A cart's battery slides in on a drawer and meets its power plug blind. Design the support that holds this plug above the chassis deck.

Origin: cart centreline on the deck's top face, under the plug's middle; the battery arrives from the rear.

- Plug: 76 mm wide, 28 mm long, 23 mm high, standing on its underside, with two M4 holes 92 mm apart across the cart, in feet that make it 106 mm wide at the bottom.
- The battery's socket is centred 107.5 mm above the deck. The plug floats 2 mm, so the support's own place must be repeatable without measuring.
- The deck is 3 mm steel and may be slotted. It is cut away beyond 71 mm to either side.
- A motor driver stands 20 mm ahead of the origin, and the battery tray stops 15.5 mm behind it.
- A hand pushing the battery home may put 150 N on the plug, forward.

Dry indoor use; 200 a year.

Half of the 23 mm plug lies below the socket's centre, so its seat belongs at 107.5 − 11.5 = 96 mm. A channel in 3 mm S235 gives that seat with two bends: 126 mm wide outside, inside the 142 mm of deck available.

It is 28 mm long, as the plug is. That leaves 6 mm to the driver and 1.5 mm to the tray.

A tenon 14 mm wide under each leg drops into a slot in the deck, so laser-cut edges set the position before welding. The float takes up what is left.

The push acts along the legs' width, where they are stiff: 150 N × 107.5 mm shared by two legs of 3 × 28²/6 = 392 mm³ is about 21 MPa at the foot. Two 5.4 mm holes, 92 mm apart, take M4 clinch nuts, so the plug is screwed on from above.

CAD program (CadQuery, mm):

```python
"""Plug bridge. Tenoned into the deck before the battery, it carries its plug"""

import cadquery as cq

PANEL = 1.5
PLATE = 3
DECK_Z = 112
DECK_TOP = DECK_Z + PLATE
DECK_TENON = 14
BATTERY_SOCKET_Z = 100
TRAY_Z = DECK_TOP + 6
BATTERY_Z = TRAY_Z + PANEL
DRAWER = (76, 28, 23)
DRAWER_PITCH = 92
BRIDGE_W, BRIDGE_SPAN, BRIDGE_Z = 28, 120, BATTERY_Z + BATTERY_SOCKET_Z - DRAWER[2] / 2
CLINCH = {4: (5.4, 7.9, 2), 5: (6.4, 8.7, 2), 6: (8.7, 11, 4)}  # hole, body, height


def arch(span, width, height, r):
    """A block standing on the deck, its two upper edges rounded to radius r."""
    return (
        cq.Workplane("XY")
        .box(span, width, height, centered=(True, True, False))
        .edges("|Y and >Z")
        .fillet(r)
    )


half, high = BRIDGE_SPAN / 2 + PLATE, BRIDGE_Z - DECK_TOP
bridge = arch(2 * half, BRIDGE_W, high, 2 * PLATE).cut(
    arch(BRIDGE_SPAN, 2 * BRIDGE_W, high - PLATE, PLATE)
)
tenons = (
    cq.Workplane("XY")
    .rarray(BRIDGE_SPAN + PLATE, 1, 2, 1)
    .rect(PLATE, DECK_TENON)
    .extrude(-PLATE)
)

result = (
    bridge.union(tenons)
    .faces(">Z")
    .workplane(origin=(0, 0, high))
    .rarray(DRAWER_PITCH, 1, 2, 1)
    .hole(CLINCH[4][0])
)
```
